Two identical cleats, 40 a year, hold a 0.62 kg operator terminal behind its opening in the front of a polypropylene hood 4 mm thick, with no fastener showing outside. The terminal's face bears on the hood's inner face, and its 3 mm side flanges stand 12 mm behind that face, each with two 4.5 mm holes 144 mm from the terminal's upright centre line and 38 mm above and below its middle. Each cleat bridges the gap between hood and flange and takes half the weight and the push of fingers on the keys; beside it the terminal's case ends 133 mm from the centre line, and on one side a gauge's ring nut begins at 157 mm.

The terminal has to be held from behind, so each cleat is a small block on the hood's inner face with threads that open to the rear. Polypropylene lets it be hot-gas welded to the hood, and no screw has to pass through the visible front.

Its 12 mm thickness equals the gap in front of the flange, so tightening the screws brings the terminal's face against the hood without bending the flange. Plain sheet of that thickness only needs its outline routed.

Two M4 threads, 76 mm apart, match the flange. An M4 x 12 screw passes 3 mm of flange and engages 9 mm of plastic, and its tip stops 3 mm short of the hood.

The width of 18 mm fits between case and gauge nut, with 2 mm free on one side and 4 mm on the other. A bead of 3 mm welding rod doesn't fit into the 2 mm beside the case and would hold the terminal's face off the hood, so the cleat is welded along its outer side and both ends only. The length of 100 mm leaves 12 mm beyond each screw and gives a long weld against the pull when keys are pressed.

The part in OpenSCAD (millimetres):

```openscad
// Display cleat. The origin is the middle of the face that is welded to the hood,
// 144 mm to one side of the terminal's middle; y is up and z points to the front.

$fn = 96;

M4 = 4;
WALL = 12;
CLEAT = [-9, 9, -50, 50];  // x from, x to, y from, y to
CLEAT_PITCH = 76;
eps = 0.01;

function span(panel) = [panel[1] - panel[0], panel[3] - panel[2]];

// A plate under z = 0.
module board(panel, thickness = WALL) {
    translate([panel[0], panel[2], -thickness])
        linear_extrude(thickness)
            square(span(panel));
}

module drill(places, d, depth = WALL) {
    for (place = places)
        translate([place[0], place[1], -depth - eps])
            cylinder(d = d, h = depth + 2 * eps);
}

difference() {
    board(CLEAT);
    drill([for (side = [-1, 1]) [0, side * CLEAT_PITCH / 2]], M4);
}
```
